A robot's cable bundle has to be anchored beside a turning joint, so that only the free length beyond the anchor twists. We need one bracket for two places, to which the bundle is fixed with cable ties.

Take the mounting face as datum. Both places offer a flat face with two M4 threads, 24 mm apart. In the first, the bundle crosses parallel to the line of the threads, about 56 mm above the face. In the second it runs square to the face, and is tied about 42 mm above it. The bundle's middle lies about 30 mm from the line of the threads in the first place, and 24 mm in the second. There a motor stands on the other side of the threads, 7.5 mm from their line. A fitter may pull with 100 N while drawing leads in. Edges must not cut ties or insulation. Indoors, with dust and some grease. Quantity: 800 a year, two per robot.

One angle serves both places if it offers a tie something to grip in either direction. The upright is therefore cut to a T: a stem 8 mm wide for the bundle that runs along it, and a cross bar 40 mm wide and 8 mm high for the one that crosses. The bar also keeps a tie on the stem from slipping off the top.

It is laser-cut from 4 mm S355 with one bend, then tumbled to take the edges off, and zinc-plated. The bracket is 60 mm high, so the bar's middle lies at 56 mm.

The foot of the stem, 24 mm up, is the weak section. A pull of 100 N on the bar bends it with 100 × 32 = 3200 N mm. Over 8 × 4²/6 = 21 mm³ that is 150 MPa, under half the steel's yield. The foot is 25 mm long and holds both screws in front of the upright, where a key reaches them. It ends 6.5 mm beyond their line, 1 mm short of the motor.

The model, in OpenSCAD:

```openscad
// Tie bracket.

$fn = 96;

BRACKET_SHEET = 4;
BRACKET_WIDTH = 40;
BRACKET_FOOT = 25;
BRACKET_HEIGHT = 60;
BRACKET_BAR = 8;
BRACKET_BOLTS = [[18.5, -12], [18.5, 12]];
CLEARANCE = 4.5;  // diameter for M4

eps = 0.01;

// A rounded rectangle
module oblong(length, width, radius) {
    offset(r = radius)
        square([length - 2 * radius, width - 2 * radius], center = true);
}

// A rectangle from the origin, rounded at the origin only
module bend(length, height, radius) {
    hull() {
        translate([radius, radius]) circle(r = radius);
        translate([radius, 0]) square([length - radius, height]);
        translate([0, radius]) square([length, height - radius]);
    }
}

module bracket_notches(height, t) {
    for (side = [-1, 1])
        rotate([90, 0, 90])
            translate([side * (20 + BRACKET_BAR / 2), height - BRACKET_BAR - 14, -1])
                linear_extrude(height = t + 2)
                    oblong(40, 28, 3);
}

// An angle with a narrow stem and a cross bar, to which the harness is tied
module tie_angle(bolts, t, width, foot, height) {
    difference() {
        rotate([90, 0, 0])
            linear_extrude(height = width, center = true)
                difference() {
                    bend(foot, height, 2 * t);
                    translate([t, t]) bend(foot, height, t);
                }
        bracket_notches(height, t);
        for (spot = bolts)
            translate([spot[0], spot[1], -eps])
                cylinder(d = CLEARANCE, h = t + 2 * eps);
    }
}

tie_angle(BRACKET_BOLTS, BRACKET_SHEET, BRACKET_WIDTH, BRACKET_FOOT, BRACKET_HEIGHT);
```
